This panel closes the left side of a simulator's base against shoes, fingers and dust, and carries no load. Measure x forward from the pivot and z up from the floor; its outer face lies 295 mm from the middle. The end covers, of 1.5 mm sheet, have outer faces that stand upright at x = -285 and 485 from z = 25 to 43, then slope towards x = -172 and 372 at z = 175, but beside this panel the front slope is cut away above z = 104 to clear moving parts; the top cover's underside is at z = 173.5. M5 screws come through the upright parts at z = 33, 11 mm inside the panel's face. A frame rail 2 mm behind that face has M5 threads at x = 190 and 339, z = 35. Mains and USB sockets, set back 22 mm, fill 49 mm about x = -52.5 from z = 52 to 128. Indoors, 600 a year.

It is a skin with fixings, so I laser cut it from 1.5 mm DC01 and fold it; 600 a year does not justify a press tool. The outline follows the end covers, 4.5 mm inside their outer faces, which leaves room for the bends.

Flanges 15 mm wide lie under both slopes and close the seams. Above z = 104 the front one has no cover over it, and only stiffens the panel's edge. Behind each upright lip a 20 mm tab takes a clinch nut in a 6.4 mm hole, so the cover's M5 screw has a thread without a loose nut behind it. Two 5.5 mm holes at x = 190 and 339 take the screws into the rail. A third at x = 460 would meet only the rail's plain wall and take no screw, so there is none.

The window is 72 x 84 mm with 6 mm corners, from z = 49 to 133. It leaves over 11 mm beside the sockets for fingers on a plug. Powder coat protects the sheet from scuffs and rust.

The part in OpenSCAD (millimetres):

```openscad
// Left panel.

$fn = 96;

EPS = 0.01;
SKIN = 1.5;
M5_HOLE = 5.5;
CLINCH_HOLE = 6.4;
WIDTH = 590;
COVER_REAR = -285;
COVER_FRONT = 485;
COVER_LOW = 25;
COVER_LIP = 43;
COVER_TOP = 175;
SLOPE_RUN = 113;
LIP_SCREW_Y = 284;
LIP_SCREW_Z = 33;
SIDE_SCREW_X = [190, 339];
SIDE_FLANGE = 15;
LIP_TAB = 20;
LOWER_Z = 35;
POSTS_X = [-105, 0, 310];
PORT_X = (POSTS_X[0] + POSTS_X[1]) / 2;
PORT_WINDOW = [72, 84];
PORT_WINDOW_Z = 91;
PORT_RADIUS = 6;

SLOPE = atan2(COVER_TOP - COVER_LIP, SLOPE_RUN);

// The rim runs inside the end covers, from the front lip over the top to the rear lip.
INSET = 3 * SKIN;
RIM_TOP = COVER_TOP - SKIN;
RIM_LIP = COVER_LIP - INSET * tan((90 - SLOPE) / 2);
RIM_RUN = (RIM_TOP - RIM_LIP) / tan(SLOPE);
RIM_FRONT = COVER_FRONT - INSET;
RIM_REAR = COVER_REAR + INSET;
rim = [
    [RIM_FRONT, COVER_LOW],
    [RIM_FRONT, RIM_LIP],
    [RIM_FRONT - RIM_RUN, RIM_TOP],
    [RIM_REAR + RIM_RUN, RIM_TOP],
    [RIM_REAR, RIM_LIP],
    [RIM_REAR, COVER_LOW]
];

// The section of a flange, bent with an inside radius of one thickness.
module folded(reach, t) {
    steps = $fn / 4;
    bend = [for (i = [0 : steps]) let (a = -90 + 90 * i / steps) [cos(a), sin(a)]];
    centre = [0, 2 * t];
    polygon(concat(
        [[-t, 0]],
        [for (p = bend) centre + 2 * t * p],
        [[2 * t, reach], [t, reach]],
        [for (i = [steps : -1 : 0]) centre + t * bend[i]],
        [[-t, t]]
    ));
}

// A flange along the rim from a to b, with a gap at each end.
module flange(a, b, reach, gaps) {
    way = b - a;
    length = norm(way);
    translate([a.x, a.y, 0])
        rotate([0, 0, atan2(way.y, way.x) - 90])
            translate([0, length - gaps[1], 0])
                rotate([90, 0, 0])
                    linear_extrude(length - gaps[0] - gaps[1])
                        folded(reach, SKIN);
}

module port_window() {
    translate([PORT_X, PORT_WINDOW_Z])
        offset(r = PORT_RADIUS)
            square(PORT_WINDOW - 2 * [PORT_RADIUS, PORT_RADIUS], center = true);
}

// Side view: x forward, y up, z into the enclosure.
module sheet() {
    linear_extrude(SKIN)
        difference() {
            polygon(rim);
            for (x = SIDE_SCREW_X)
                translate([x, LOWER_Z])
                    circle(d = M5_HOLE);
            port_window();
        }

    flange(rim[0], rim[1], LIP_TAB, [0, 1]);
    flange(rim[1], rim[2], SIDE_FLANGE, [4, 8]);
    flange(rim[3], rim[4], SIDE_FLANGE, [8, 4]);
    flange(rim[4], rim[5], LIP_TAB, [1, 0]);
}

// Its flanges lie under the slopes of the end covers; the tabs behind the lips take clinch nuts.
module left_panel() {
    difference() {
        translate([0, WIDTH / 2, 0])
            rotate([90, 0, 0])
                sheet();

        for (end = [COVER_REAR, COVER_FRONT])
            translate([end, LIP_SCREW_Y, LIP_SCREW_Z])
                rotate([0, 90, 0])
                    cylinder(d = CLINCH_HOLE, h = 2 * (2 * SKIN + EPS), center = true);
    }
}

left_panel();
```
